A drone's 250 g battery slides in from the tail, and this part is its sleeve round four stacked cells, 39.6 mm wide and 30.4 mm high together, lying from y = -71.5 to 22.5 and z = 25.55 to 55.95 (x from mid-plane, y forward, z up). The cells may swell by a tenth in height, and a burning cell must not set the sleeve alight. Two insulated copper straps, each 0.3 mm thick and laid on each other, and a 0.2 mm signal flex run forward over the top cell to the socket. Frame guides leave 45.4 mm of width at y = -80, narrowing evenly to 43.3 mm at y = 30, between a floor at z = 21.5 and a deck at z = 60.2 that ends at y = -75. Forward travel ends on frame faces at y = 30.64, x = ±19.2 to ±21, z = 39 to 42, and a socket 23.2 mm wide shows through the front from z = 46 to 56. An end cap joins at y = -80 and rises to z = 64.8; 8 mm high latch hooks centred on z = 42.5 pass out through both sides behind y = -73.4. Yearly need: 300,000.

Flame resistance calls for a V0 polycarbonate, and a closed sleeve 110 mm long calls for moulding over one long core. The grade must hold V0 at 1 mm, and even then V0 only means that the plastic goes out within 10 s once a small flame is taken away. A burning cell is fiercer and stays where it is, so the grade alone does not meet that need: a cell must be set alight in a machined sleeve of this plastic before the mould is made. The sides and the floor taper 0.55° toward the front so that the core comes out, which also suits the narrowing guides.

The roof tapers only 0.25°, inside and out, and that face of the core is polished lengthwise so that it still comes out. With 1.05 mm walls the inside is then 34.55 mm high at the front end of the cells. A stack swollen to 33.44 mm leaves 1.1 mm for the straps and signal flex above it, which are 0.8 mm thick together. With a roof at 0.55° it would leave 0.57 mm, which is too little. At its highest, under the deck's rear end, the roof clears the deck by 0.4 mm. Ribs at x = ±14 to ±15 stop the cells at y = 22.5 and keep the space ahead of them for the socket.

Two small pads stand 0.6 mm proud of the front. They meet the frame first, so the connector does not take the push of the pack.

At the tail a flange rises to z = 64.6 and closes the cap, which is taller than the sleeve. Notches in both sides, open to the tail, let the latch hooks through. The long edges have a 3.5 mm radius outside at the tail, and 2.4 mm at the front.

The model, in FreeCAD:

```python
"""Battery case."""

import math

import FreeCAD as App
import Part
from FreeCAD import Vector


SHUT_OFF = 3.5  # degrees, where one half of a mould shuts on the other
RIB_R = 0.5
CASE_HALF, CASE_Z, CASE_Y, CASE_R, CASE_WALL, CASE_DRAFT = 22.5, (21.7, 59.8), (-80, 30), 3.5, 1.05, 0.55
ROOF_DRAFT = 0.25  # leaves room for the straps over swollen cells; this face of the core is polished lengthwise
CAP_TOP = 64.8
CELL_Y = 22.5
SOCKET_HALF = 11.6
SOCKET_Z = (46, 56)
CASE_STOP_X, CASE_STOP_Y, CASE_STOP_Z = (19.2, 21), 30.6, (39, 42)  # two pads on the case meet the frame before the socket meets the plug
LATCH_Z = 42.5
LATCH_H = 8
LATCH_X = (19.2, 21.3)
HOOK_Y = (-76.6, -73.4)


def tan(degrees):
    return math.tan(math.radians(degrees))


def both(shape):
    return [shape, shape.mirror(Vector(0, 0, 0), Vector(1, 0, 0))]


def outline(x0, x1, z0, z1, y, radius=0, shrink=0):
    """An upright rectangle at y, with round corners if it has a radius."""
    x0, x1, z0, z1 = x0 + shrink, x1 - shrink, z0 + shrink, z1 - shrink
    if not radius:
        return Part.makePolygon([Vector(x, y, z) for x, z in ((x0, z0), (x1, z0), (x1, z1), (x0, z1), (x0, z0))])
    r = radius - shrink
    bends = []
    for x, z, turn in ((x0 + r, z0 + r, 180), (x1 - r, z0 + r, 270), (x1 - r, z1 - r, 0), (x0 + r, z1 - r, 90)):
        angles = [math.radians(turn + a) for a in (0, 45, 90)]
        bends.append([Vector(x + r * math.cos(a), y, z + r * math.sin(a)) for a in angles])
    edges = []
    for (start, middle, end), following in zip(bends, bends[1:] + bends[:1]):
        edges.append(Part.Arc(start, middle, end).toShape())
        edges.append(Part.LineSegment(end, following[0]).toShape())
    return Part.Wire(edges)


def facing(x0, x1, z0, z1, y0, y1, radius=0, draft=0, shrink=0):
    """An outline in x and z, extruded along y; it narrows by the draft (widens, if that is negative)."""
    base = outline(x0, x1, z0, z1, y0, radius, shrink)
    if not draft:
        return Part.Face(base).extrude(Vector(0, y1 - y0, 0))
    end = outline(x0, x1, z0, z1, y1, radius, shrink + abs(y1 - y0) * tan(draft))
    return Part.makeLoft([base, end], True, True)


def cove(radius, x0, x1, y, z):
    """What fills a square inside corner along x; it lies toward +y and +z."""
    corner, foot, top = Vector(x0, y, z), Vector(x0, y + radius, z), Vector(x0, y, z + radius)
    reach = radius * (1 - math.sqrt(0.5))
    profile = Part.Wire([
        Part.LineSegment(corner, foot).toShape(),
        Part.Arc(foot, Vector(x0, y + reach, z + reach), top).toShape(),
        Part.LineSegment(top, corner).toShape(),
    ])
    return Part.Face(profile).extrude(Vector(x1 - x0, 0, 0))


def case_taper(y):
    return (y - CASE_Y[0]) * tan(CASE_DRAFT)


def case_body(depth=0):
    """The case's outside, or the room so deep under it; the roof tapers less than the other walls."""
    back, front = CASE_Y[0] - bool(depth), CASE_Y[1] - depth
    ends = []
    for y in (back, front):
        taper, lift = (y - back) * tan(CASE_DRAFT), (y - back) * (tan(CASE_DRAFT) - tan(ROOF_DRAFT))
        ends.append(outline(-CASE_HALF, CASE_HALF, CASE_Z[0], CASE_Z[1] + lift, y, CASE_R, depth + taper))
    return Part.makeLoft(ends, True, True)


def latch_notch(y0, y1):
    return both(facing(LATCH_X[1] - 1, 30, LATCH_Z - LATCH_H / 2 - 0.15, LATCH_Z + LATCH_H / 2 + 0.15, y0, y1, draft=-SHUT_OFF))


def make_battery_case():
    room = case_body(CASE_WALL)
    room = room.cut(both(facing(14, 15, 20, 62, CELL_Y, CASE_Y[1], draft=-0.6)))  # ribs that the cells stand against
    # the front edges, and the ribs' edges along the roof and the floor
    room = room.makeFillet(RIB_R, [e for e in room.Edges if e.CenterOfMass.y > CELL_Y + 1])

    wall_y = CASE_Y[0] + CASE_WALL
    case = case_body()
    case = case.fuse(facing(-CASE_HALF, CASE_HALF, CASE_Z[1] - 2 * CASE_R, CAP_TOP - 0.2, CASE_Y[0], wall_y, CASE_R, 3))  # closes the taller cap
    case = case.removeSplitter()
    case = case.fuse(cove(RIB_R, CASE_R - CASE_HALF, CASE_HALF - CASE_R, wall_y, CASE_Z[1] - case_taper(wall_y + RIB_R)))  # its foot lies 0.01 under the roof
    case = case.fuse(both(facing(*CASE_STOP_X, *CASE_STOP_Z, CASE_Y[1], CASE_STOP_Y, draft=3)))
    case = case.removeSplitter()
    case = case.cut(room)
    socket = facing(-SOCKET_HALF, SOCKET_HALF, *SOCKET_Z, 26, 32, 1, shrink=-0.05)
    return case.cut([*latch_notch(HOOK_Y[1] + 0.15, CASE_Y[0] - 1), socket])


result = make_battery_case()
Part.show(result)
```
